This is the fixed core of a small outrunner motor for a drone: it joins stator and bearings to the arm. Heights are in mm above the arm's seat, on the motor's axis.

- Arm: round well, 15.4 across at the seat. M1.6 screws come from below on a 10.5 circle at 60°, 180° and 300°, and reach 2.8 up. A sleeve 2.4 across with the motor wires passes at 0°, 4.9 from the axis.
- Bearings: two of 2 × 5 × 2.5, at 0 and 9.6, with a spacer 4.9 across between them.
- Stator: bore 6, from 4.2 to 12.2. Its wire joints hang down to 3.2.
- Rotor: shaft collar 3.6 across from 12.1 up; cap underside at 13.5.

The rotor pulls upward with up to 2.0 N; torque peaks at 24 mN·m, at up to 12,000 rpm. The winding runs hot. Outdoors. 240,000 a year.

Both bearings must share one line, square to the seat, and the winding's heat must reach the arm. Turned aluminium 6061-T6 does both. The seat face and a single 4.99 mm bore are cut in one chucking, so they are true to each other; the outside follows in a second.

The bore is open from below and ends at 12.1 mm under a lip with a 4.2 mm hole. Rotor thrust passes through the bearings and spacer into this lip, and the shaft's collar clears it by 0.3 mm all round.

The stator slides over a 5.97 mm tube, which leaves a wall of 0.49 mm round the bearings, and rests on a 7 mm shoulder. Anaerobic adhesive fills the 0.03 mm of play and holds it against the motor's torque. The flange is 15.2 mm across and 2.2 mm thick. It takes three M1.6 threads and the wire hole, and stays 1 mm below the wire joints. Small chamfers lead in the bearings and the stator.

The model, in CadQuery:

```python
"""Motor base."""

from math import cos, radians, sin
import cadquery as cq

BELL_D = 15.2
MOTOR_PCD, MOTOR_HOLES, WIRE_R, WIRE_D = 10.5, (60, 180, 300), 4.9, 2.4  # three M1.6; the wires leave at 0 degrees
FLANGE = 2.2
STATOR_Z = 4.2
TUBE_D = 6
TUBE_TOP = 12.6
BEARING_W = 2.5
BEARING_Z = (0, 9.6)
LIP_D = 4.2
M16 = 1.6
LEAD_IN = 0.3
SHOULDER_D = 7
TUBE_PLAY = 0.03
BEARING_SEAT = 4.99


def around(r, angle):
    return r * cos(radians(angle)), r * sin(radians(angle))


r, tube, seat, top = BELL_D / 2, (TUBE_D - TUBE_PLAY) / 2, BEARING_SEAT / 2, BEARING_Z[1] + BEARING_W
body = (
    cq.Workplane("XZ")
    .polyline([
        (seat + LEAD_IN, 0), (r - LEAD_IN, 0), (r, LEAD_IN), (r, FLANGE), (SHOULDER_D / 2, FLANGE), (SHOULDER_D / 2, STATOR_Z), (tube, STATOR_Z), (tube, TUBE_TOP - LEAD_IN), (tube - LEAD_IN, TUBE_TOP),
        (LIP_D / 2, TUBE_TOP), (LIP_D / 2, top), (seat, top), (seat, LEAD_IN),
    ])
    .close()
    .revolve(360, (0, 0, 0), (0, 1, 0))
)
holes = (
    cq.Workplane("XY")
    .pushPoints([around(MOTOR_PCD / 2, a) for a in MOTOR_HOLES])
    .circle(M16 / 2)
    .pushPoints([(WIRE_R, 0)])
    .circle(WIRE_D / 2)
    .extrude(FLANGE)
)

result = body.cut(holes)
```
